The upper end of an actuator's guide tube needs a lid. It keeps dust out of the switch channel and stands over the plastic rod guide, 27.5 mm across, which is pressed into the tube flush with its end, so the guide can't creep out.

The tube is 33 mm across, with a channel 13 mm wide that reaches 32 mm from the axis on one side; the channel's corners have 2 mm radii and its coves 2.5 mm. The tube is cut from an extruded profile, whose outline holds 0.3 mm either way across. A polished 22 mm rod slides through the middle, and the lid must not touch it. With the rod fully in, the fork on its end stops 23.5 mm above the tube. The lid sees no load but the drag of the rod's seal. Indoor use, in plain view. Two a year.

Little here is loaded, but the outline is awkward and only two are wanted, so the cap is printed in white PA12 powder and needs no mould.

It follows the tube's outline with 0.15 mm of play a side, which is too tight: a tube 0.3 mm over size takes up all of it, and powder printing can miss by another 0.3 mm across, so the cap may be that much too small to go on. Before it is printed, CAP_PLAY must go up to 0.35 mm, and CAP_WALL to 1.9 mm to keep the wall. That leaves 0.05 to 0.65 mm a side for a gap-filling adhesive, and the hole must be centred on the rod while it sets. The skirt reaches 11.5 mm down the tube, enough area for the bond and to keep the cap straight. Its wall is 1.55 mm and its top 1.5 mm thick, so the fork keeps more than 20 mm of air.

The hole is 22.6 mm, 0.3 mm clear of the rod all round. That is still far smaller than the 27.5 mm seat of the guide, so the top covers the guide's end and holds it in. The upper edge is rounded to 0.8 mm.

CAD program (OpenSCAD, mm):

```openscad
// Tube cap, skirt down. The origin is on the rod's axis at the skirt's lower edge, 11.5 mm below the tube's end.
// CAP_Z, CAP_TOP and TUBE_TOP are heights on the whole actuator; only their differences count here.

$fn = 96;

ROD_D = 22;
TUBE_R = 16.5;
CHANNEL = 13;
CHANNEL_REACH = 32;
CHANNEL_R = 2;
CHANNEL_COVE = 2.5;
TUBE_TOP = 175.5;
CAP_Z = 164;
CAP_TOP = 177;
CAP_WALL = 1.7;
CAP_PLAY = 0.15;
PLAY = 0.3;
CAP_ROUND = 0.8;
eps = 0.01;

// Points on an arc; skip_first and skip_last leave out an end shared with the next arc.
function arc(centre, r, from, to, skip_first = 0, skip_last = 0) =
    let (n = ceil(abs(to - from) * $fn / 360))
    [for (i = [skip_first : n - skip_last])
        let (a = from + (to - from) * i / n)
        centre + r * [cos(a), sin(a)]];

// The outline of tube and cap: a circle with a channel toward -y.
function keyhole(radius, width, reach, corner, cove = 1) =
    let (
        cove_x = width / 2 + cove,
        cove_y = -sqrt(pow(radius + cove, 2) - pow(cove_x, 2)),
        a = atan2(-cove_y, cove_x),
        corner_x = width / 2 - corner,
        corner_y = corner - reach
    )
    concat(
        arc([0, 0], radius, -a, 180 + a),
        arc([-cove_x, cove_y], cove, a, 0, skip_first = 1),
        arc([-corner_x, corner_y], corner, 180, 270),
        arc([corner_x, corner_y], corner, 270, 360),
        arc([cove_x, cove_y], cove, 180, 180 - a, skip_last = 1)
    );

function tube_outline(grown = 0) =
    keyhole(TUBE_R + grown, CHANNEL + 2 * grown, CHANNEL_REACH + grown,
            CHANNEL_R + grown, CHANNEL_COVE - grown);

// A keyhole prism with its upper edge rounded.
module cap_body(height, grown, round_r) {
    steps = ceil($fn / 4);
    // Each layer is [height, growth of the outline].
    layers = concat(
        [[0, grown]],
        [for (i = [0 : steps])
            let (a = 90 * i / steps)
            [height - round_r * (1 - sin(a)), grown - round_r * (1 - cos(a))]]
    );
    n = len(tube_outline(grown));
    last = len(layers) - 1;

    polyhedron(
        points = [for (l = layers) for (p = tube_outline(l[1])) [p[0], p[1], l[0]]],
        faces = concat(
            [[for (i = [0 : n - 1]) i]],
            [for (k = [0 : last - 1]) for (i = [0 : n - 1])
                let (p = k * n + i, q = k * n + (i + 1) % n)
                each [[p, p + n, q + n], [p, q + n, q]]],
            [[for (i = [n - 1 : -1 : 0]) last * n + i]]
        ),
        convexity = 4
    );
}

difference() {
    cap_body(CAP_TOP - CAP_Z, CAP_WALL, CAP_ROUND);

    translate([0, 0, -eps])
        linear_extrude(height = TUBE_TOP - CAP_Z + eps, convexity = 4)
            polygon(tube_outline(CAP_PLAY));

    translate([0, 0, -eps])
        cylinder(r = ROD_D / 2 + PLAY, h = CAP_TOP - CAP_Z + 2 * eps);
}
```
